A bench chiller draws its cooling air through a front grille, which the user pulls off by hand each month to wash the filter behind it. Heights are from the bench, widths from the middle, depths back from the magnets' faces, in mm.
- Three magnets of 12 N hold it: at x = ±70, z = 382, and x = 0, z = 35.
- The cabinet's front spans x = ±123. It is at depth 29.6 on a 16 mm flange at each side, and at 30.8 between them. Its underside is at z = 22; the control panel above starts at z = 394.5.
- Two 7 mm pins, fixed to the grille at x = ±114, z = 211, enter the cabinet and carry the weight.
- The filter's frame bolts on behind with M4 at x = ±114, z = 58, 211 and 364. The mat is 208 × 328, centred at z = 211.
- Pass 400 m³/h, with no way for air under the filter, and no 12 mm finger.
- 1,500 a year.

Magnets need steel, so this is 1.2 mm DC01, punched, folded and powder coated.

The mesh is 23 × 36 square holes of 6.5 mm at 9 mm pitch. That leaves 2.5 mm webs and 350 cm² open, so 400 m³/h passes at 3.2 m/s, and a finger stays out. The border stays solid, where the magnets and bolts sit.

Sides and sill fold back and end at depth 28.8, which is 0.8 mm short of the cabinet's flanges and 2 mm short of the panel between them. The magnets therefore seat before the rim does, but the sill alone would leave a slit of about 4.5 cm² under the filter. The cabinet's designer is asked to close it with a strip of soft foam, 3 mm thick, stuck across the cabinet's front from z = 22 to 30. The sill presses 1 mm into it, and 2.2 mm at the flanges. Soft foam pushes back on the sill's thin edge with some 5 N, so the lower magnet's 12 N still hold the grille home. The top edge is turned back 14 mm.

The sides stay whole up to the top. A notch in each for the user's fingers, 14 mm deep, would open 14.8 mm with the gap to the cabinet, and so admit a 12 mm finger. The gaps that are left, 0.8 mm at the sides and 2 mm above, stop a finger but still let in some unfiltered air.

The user pulls instead on a 20 mm knob with a 12 mm foot, against up to 36 N. An M4 screw holds it from behind, through a 4.5 mm hole at x = 0, z = 381. There the screw's 8 mm head clears the filter, which ends at z = 375, by 2 mm, and the knob ends 1.5 mm below the grille's top. Six 4 mm holes take pressed-in studs, so no nut shows in front.

CAD program (FreeCAD, mm):

```python
"""Grille. Y = 0 is its front face, 1.2 in front of the magnets' faces; Z = 0 is the bench."""

import FreeCAD as App
import Part
from FreeCAD import Vector
import math

X, Y, Z = Vector(1, 0, 0), Vector(0, 1, 0), Vector(0, 0, 1)
BOTH = (-1, 1)
W = 246
FLOOR = 22
T = 1.2
FRONT = 30
GRILLE_TOP, AIR_Z = 392.5, 211
MESH_HOLE, MESH_PITCH, MESH_COUNT = 6.5, 9, (23, 36)
STUD_X, STUD_PITCH = 114, 153

RAIL_STUDS = [Vector(s * STUD_X, 0, AIR_Z + k * STUD_PITCH) for s in BOTH for k in BOTH]
GRILLE_PINS = [Vector(s * STUD_X, 0, AIR_Z) for s in BOTH]
KNOB = Vector(0, 0, 381)  # between the filter and the folded top edge


def holes(points, axis, d):
    return [Part.makeCylinder(d / 2, 12, p - axis * 6, axis) for p in points]


def tray(w, h, t=T, **flanges):
    """A sheet w x h outside, with flanges (height, length) folded up at the named sides."""
    r = 2 * t
    xs = (-w / 2 + r * ("left" in flanges), w / 2 - r * ("right" in flanges))
    ys = (-h / 2 + r * ("bottom" in flanges), h / 2 - r * ("top" in flanges))
    sides = {"right": (0, w, ys), "top": (90, h, xs), "left": (180, w, ys), "bottom": (270, h, xs)}
    sheet = Part.makeBox(xs[1] - xs[0], ys[1] - ys[0], t, Vector(xs[0], ys[0], 0))
    folds = []
    for side, (height, length) in flanges.items():
        angle, size, (a, b) = sides[side]
        width = min(length, b - a)
        centre = Vector(size / 2 - r, -width / 2, r)
        diagonal = Vector(math.sqrt(0.5), 0, -math.sqrt(0.5))
        profile = Part.Wire([
            Part.Arc(centre - Z * r, centre + diagonal * r, centre + X * r).toShape(),
            Part.LineSegment(centre + X * r, centre + X * t).toShape(),
            Part.Arc(centre + X * t, centre + diagonal * t, centre - Z * t).toShape(),
            Part.LineSegment(centre - Z * t, centre - Z * r).toShape(),
        ])
        bend = Part.Face(profile).extrude(Y * width)
        wall = Part.makeBox(t, length, height - r, Vector(size / 2 - t, -length / 2, r))
        folds += [shape.rotated(Vector(0, 0, 0), Z, angle) for shape in (bend, wall)]
    return sheet.multiFuse(folds).removeSplitter()


def grille_blank():
    height = GRILLE_TOP - FLOOR
    side, brow, sill = (FRONT, height), (14, W - 4 * T), (FRONT, W - 4 * T)  # the sill presses into foam on the cabinet, to keep air from passing under the filter
    grille = tray(W, height, left=side, right=side, top=brow, bottom=sill)
    grille.Placement = App.Placement(Vector(0, 0, FLOOR + height / 2), App.Rotation(Vector(-1, 0, 0), Z, Y))
    return grille.cut(holes([KNOB], Y, 4.5) + holes(RAIL_STUDS + GRILLE_PINS, Y, 4))


w, h = (count * MESH_PITCH for count in MESH_COUNT)
corner = Vector(-w / 2, 0, AIR_Z - h / 2)
margin = (MESH_PITCH - MESH_HOLE) / 2

row = Part.makeBox(w, T, MESH_PITCH, corner).cut([
    Part.makeBox(MESH_HOLE, T, MESH_HOLE, corner + Vector(i * MESH_PITCH + margin, 0, margin))
    for i in range(MESH_COUNT[0])
])
border = grille_blank().cut(Part.makeBox(w, T, h, corner))

result = border.multiFuse([row.translated(Z * (i * MESH_PITCH)) for i in range(MESH_COUNT[1])])
Part.show(result)
```
